- Body of a weatherproof camera pod on the left end of a tilting shaft.
- Datum: the shaft's axis and its shoulder; outboard is positive.
- Shaft: 17 mm across, 13.5 mm long beyond a 20 mm shoulder, with a lock nut 28 across and 5 thick. A flat on its top, 5 mm wide and 0.8 deep, is centred 4 mm out; it sets the pod's angle.
- A fixed 4 mm stop pin, 27 mm below the axis, reaches up to 3 mm past the shoulder plane. Tilt must end at −45° and +90°.
- Inside: a camera 40 × 40 × 52 mm with ears 64 mm wide, its axis 44 mm out and 8 mm below the shaft's, and cables through the shaft.
- Separate plates close front and back on flat gaskets, with four M3 screws each. A sunshade screws to the outer side.
- The drive slips at 6 N m.
- Rain and sun; 200 a year.

The section is the same from front to back, so I saw 82 mm lengths from a 6063-T6 extrusion, 83 mm wide and 96 high. Walls, corner blocks and the nut's recess come with the profile; bores, threads and one groove are left.

The inner wall is 8 mm round the shaft: 13.5 less the 5 mm nut and half a millimetre to spare. Above and below it is 9 mm, which gives the M3 threads room. The other walls are 4 mm. Solid blocks in the outer corners take the remaining end screws and the sunshade's.

The shaft's hole is 17.03 mm. A long hole runs down inside the inner wall to it, with M4 at its lower end, so a set screw on the flat fixes the angle.

The stop pin runs in an arc 5 mm wide and 3.5 deep, cut in the inner face. At 6 N m it sees 6 / 0.027 = 220 N. The groove leaves 4.5 mm of wall, so it doesn't open the pod to rain.

Other holes could. The corner block is only 7 mm thick at the lower edge of the sunshade's two M3 holes, and a 12 mm hole would come out inside the pod. So they are blind: 5 mm of thread, with the drill 6 mm deep, leaves 0.8 mm of wall. An M3 × 6 screw through a 1.5 mm sunshade reaches 4.5 mm in.

The set screw's hole can't be blind, for it leads from the top face to the shaft's hole, and rain would follow it into the pod. So the set screw and the shaft's hole are fitted with sealant, and a dab of it closes the hole's mouth at the top.

The part in OpenSCAD (millimetres):

```openscad
/*
Left pod.

The origin lies on the shaft's axis, 41.5 mm outboard of its shoulder, in the middle of the pod's length; x points outboard, y up and z forward.
*/

$fn = 96;
eps = 0.01;

TILT_RANGE = [-45, 90];
CARTRIDGE_PCD = 54;
STOP_GROOVE = [5, 3.5];
POD_X = 95.5;
POD_W = 83;
POD_H = 96;
POD_L = 82;
POD_R = 4;
POD_WALLS = [8, 4];
POD_BORE = 17;
POD_SCREWS = [for (x = [-35.5, 35.5], z = [-33, 38]) [x, z]];
VISOR_SCREWS = [[-20, 33], [35, 33]];
PITCH = 0.5;  // M3

POD_SEAT = POD_X - POD_W / 2;
POD_CLAMP_X = POD_SEAT + POD_WALLS[0] / 2;

function arc(centre, r, from, to) =
    let (n = max(1, ceil(abs(to - from) / 360 * $fn)))
    [for (i = [0:n]) let (a = from + (to - from) * i / n) centre + r * [cos(a), sin(a)]];

// The points of an arc of radius r that rounds corner p between a and b.
function rounded(a, p, b, r) =
    let (
        u = (a - p) / norm(a - p),
        v = (b - p) / norm(b - p),
        half = acos(u * v) / 2,
        centre = p + (u + v) / norm(u + v) * r / sin(half),
        start = p + u * r / tan(half) - centre,
        from = atan2(start[1], start[0])
    )
    arc(centre, r, from, from + sign(cross(-u, v)) * (180 - 2 * half));

function xy(p) = [p[0], p[1]];

// An area through [u, v] corners; a third number rounds that corner.
module outline(points) {
    n = len(points);
    polygon([
        for (i = [0:n - 1])
            let (p = points[i])
            each len(p) > 2
                ? rounded(xy(points[(i + n - 1) % n]), xy(p), xy(points[(i + 1) % n]), p[2])
                : [p]
    ]);
}

// Holes down from z = 0.
module holes(spots, d, depth) {
    for (p = spots)
        translate([p[0], p[1], -depth])
            cylinder(d = d, h = depth + eps);
}

// Blind threads under a face, with the tap drill three pitches deeper.
module tapped_holes(spots, d, depth) {
    holes(spots, d, depth);
    holes(spots, d - PITCH, depth + 3 * PITCH);
}

module pod_room() {
    inner = POD_WALLS[0] - POD_W / 2;
    outer = POD_W / 2 - POD_WALLS[1];
    top = POD_H / 2 - POD_WALLS[1];
    x = POD_SCREWS[2][0];
    low = POD_SCREWS[2][1];
    high = POD_SCREWS[3][1];
    outline([
        [x - 4, -top, 1], [x - 4, low + 4, 2], [outer, low + 4, 1],
        [outer, high - 9, 1], [x - 4, high - 4, 2], [x - 4, top, 1],
        [inner + 1, top, 2], [inner + 1, 20], [inner, 18],
        [inner, -18], [inner + 1, -20], [inner + 1, -top, 2]
    ]);
}

// The slot in a pod's inner face, along which the stop pin runs.
module stop_track() {
    radius = CARTRIDGE_PCD / 2;
    r = STOP_GROOVE[0] / 2;
    play = (STOP_GROOVE[0] - 4) / 2 / radius * 180 / PI;
    from = TILT_RANGE[0] + play;
    to = TILT_RANGE[1] - play;
    polygon(concat(
        arc([0, 0], radius + r, from, to),
        arc(radius * [cos(to), sin(to)], r, to, to + 180),
        arc([0, 0], radius - r, to, from),
        arc(radius * [cos(from), sin(from)], r, from + 180, from + 360)
    ));
}

module pod_body() {
    difference() {
        linear_extrude(POD_L, center = true)
            offset(r = POD_R)
                square([POD_W - 2 * POD_R, POD_H - 2 * POD_R], center = true);

        linear_extrude(POD_L + 2, center = true)
            pod_room();

        // inner side
        translate([-POD_W / 2 - eps, 0, 0]) {
            rotate([0, 90, 0])
                cylinder(d = POD_BORE + 0.03, h = POD_WALLS[0] + 2 * eps);
            rotate([90, 0, 90])
                rotate([0, 0, 180])
                    linear_extrude(STOP_GROOVE[1] + eps)
                        stop_track();
        }

        // front and back
        for (turn = [0, 180])
            rotate([0, turn, 0])
                translate([0, 0, POD_L / 2])
                    tapped_holes(POD_SCREWS, 3, 8);

        // outer side
        translate([POD_W / 2, 0, 0])
            rotate([0, 90, 0]) {
                holes(VISOR_SCREWS, 3, 5);  // blind, to keep rain out: the block is 7 thick here
                holes(VISOR_SCREWS, 2.5, 6);  // room for a bottoming tap
            }

        // top
        translate([POD_CLAMP_X - POD_X, POD_H / 2, 0])
            rotate([-90, 0, 0]) {
                holes([[0, 0]], 4, POD_H / 2);  // it leads to the shaft's hole, so both are sealed when fitted
                holes([[0, 0]], 4.5, 28);
            }
    }
}

pod_body();
```
